At the tip of a polishing robot's wrist a reducer turns the tool. A stationary shell must enclose that reducer and carry its shaft seal. Levels are measured forward from the wrist's front face.

- Wrist: 66 mm wide, with three M2.5 threads, 7 mm deep, on a 60 mm circle from 90°.
- Reducer: 55 mm case from 0 to 19 mm; 34 mm output to 25 mm.
- Rotating flange: 40 mm diameter from 23 mm forward, up to 120 rpm.
- Seal: 40 × 52 × 5 mm, pressed in from the front.
- Rotating tool head: its rear face is at 35 mm and must not be touched.
- Air from a 4 mm hole in the wrist face, 27 mm from the axis at 145°, must pass the reducer case to the space behind the seal.
- Abrasive slurry splashes the outside. Yearly need: 20.

Slurry reaches this ring all day, so it is stainless 303, turned from hollow bar and polished.

It is 66 mm across, to match the wrist, and 34 mm long, which leaves 1 mm to the rotating head. The 55.03 mm rear bore fits closely over the reducer case and centres the ring. In front, a 4 mm thick shoulder with a 44 mm opening clears the rotating flange by 2 mm all round and backs the seal. The seal sits in a 52 mm bore, flush with the front.

Three long screws run through the wall, with their heads sunk 3 mm so that nothing stands toward the head. The wall is 5.5 mm thick and the holes 2.9 mm, so about 1 mm remains on the inside. The 4.8 mm head seats leave only 0.6 mm outside them, so there is no room for larger screws.

A milled flute, 1.5 mm deep and 21 mm long, carries the air past the 19 mm case.

Left bare, the joint between the rear face and the wrist would let slurry creep in, there and down the screw holes, to the reducer and the air way. So the ring is fitted with that face bedded in a thin film of liquid gasket, and with more under the three screw heads. The film runs unbroken outside the screw holes, where the face is only 1 mm wide, and is kept out of the flute. It is cleaned off and laid anew whenever the ring comes off.

The model, in OpenSCAD:

```openscad
// Nose ring. Z runs forward along the tool's axis, and the wrist's front face lies at Z = 47, not at 0.

$fn = 192;
eps = 0.01;

LEAD_IN = 0.5;
WRIST_FRONT = 47;
NOSE_D = 66;
NOSE_END = 81;
BREATHER = 2;  // how far the flute runs on past the reducer's case
BREATHER_REACH = 29;  // its greatest reach from the axis
BREATHER_ANGLE = 145;
TOOL_PILOT = 40;
NOSE_SCREWS_PCD = 60;
REDUCER_FACE = 25;
REDUCER_GRIP = 19;
REDUCER_BORE_D = 55.03;
FACE_BORE_D = 44;

J6_FACE = WRIST_FRONT + REDUCER_FACE;
LIP_SEAL = [TOOL_PILOT, 52, 5];
LIP_SEAL_SEAT = NOSE_END - LIP_SEAL[2];

// The profile (radius, level), with every outer corner chamfered.
module nose_ring_profile() {
    outer = NOSE_D / 2;
    seal = LIP_SEAL[1] / 2;
    face = FACE_BORE_D / 2;
    bore = REDUCER_BORE_D / 2;
    polygon([
        [outer - LEAD_IN, WRIST_FRONT],
        [outer, WRIST_FRONT + LEAD_IN],
        [outer, NOSE_END - LEAD_IN],
        [outer - LEAD_IN, NOSE_END],
        [seal + LEAD_IN, NOSE_END],
        [seal, NOSE_END - LEAD_IN],
        [seal, LIP_SEAL_SEAT],
        [face + LEAD_IN, LIP_SEAL_SEAT],
        [face, LIP_SEAL_SEAT - LEAD_IN],
        [face, J6_FACE + LEAD_IN],
        [face + LEAD_IN, J6_FACE],
        [bore, J6_FACE],
        [bore, WRIST_FRONT + LEAD_IN],
        [bore + LEAD_IN, WRIST_FRONT]
    ]);
}

module nose_screws() {
    for (k = [0:2])
        rotate([0, 0, 90 + 120 * k])
            translate([NOSE_SCREWS_PCD / 2, 0, 0])
                children();
}

// Its rear face and its screw heads are bedded in liquid gasket, which is kept out of the flute.
module nose_ring() {
    difference() {
        rotate_extrude() nose_ring_profile();

        // screw seats
        nose_screws()
            translate([0, 0, NOSE_END - 3])
                cylinder(d = 4.8, h = 3 + eps);

        // screw holes
        nose_screws()
            translate([0, 0, WRIST_FRONT - 0.5])
                cylinder(d = 2.9, h = NOSE_END - 3 - WRIST_FRONT + 0.5 + eps);

        // breather flute
        rotate([0, 0, BREATHER_ANGLE])
            translate([BREATHER_REACH - 7, 0, WRIST_FRONT - eps])
                cylinder(d = 14, h = REDUCER_GRIP + BREATHER + eps);
    }
}

nose_ring();
```
